- Lies above and below the root of a folding propeller blade, so the blade turns by hand but stays where it is put.
- Datum: the blade bolt's axis. A fixed steel bush round the bolt is 11.9 mm outside.
- The blade root is glass-filled nylon, 12 mm thick and about 50 mm wide.
- The aluminium faces above and below it are 14.2 mm apart; 0.2 mm of that must stay free for a spring.
- The spring presses the stack with 400 N, on a ring 25 mm across.
- Wanted: about 2 N m to turn the blade, through 90° either way.
- Sun, water and pesticide reach the joint, and grease is not allowed.
- 4,800 a year, 16 to a craft.

The gap sets the thickness: 14.2 − 12 − 0.2 leaves 2 mm, so each washer is 1 mm.

Phenolic laminate runs dry against both nylon and aluminium, and it swells and creeps less than a soft plastic would. The push stays near the spring's ring, at a radius of 12.5 mm. With a friction coefficient near 0.18 and two faces, 400 N there gives about 1.8 N m, close to the 2 N m wanted. The coefficient has to be tested wet and dry.

An outside diameter of 40 mm stays within the blade root. At 1 mm thick the washer can't spread the spring's push over its whole face: most of it reaches the nylon in a band some 3 mm wide under the ring, at about 1.7 MPa, which glass-filled nylon bears easily. The 12.4 mm hole clears the bush by 0.25 mm all round.

The washers are milled from stacked sheet. The outline is only two circles, so this needs no punch tool and leaves clean edges in a brittle laminate.

The model, in CadQuery:

```python
"""Friction washer."""

import cadquery as cq

WASHER_T = 1
BLADE_BUSH_D = 12

result = (
    cq.Workplane("XY")
    .circle(20)
    .circle(BLADE_BUSH_D / 2 + 0.2)
    .extrude(WASHER_T)
)
```
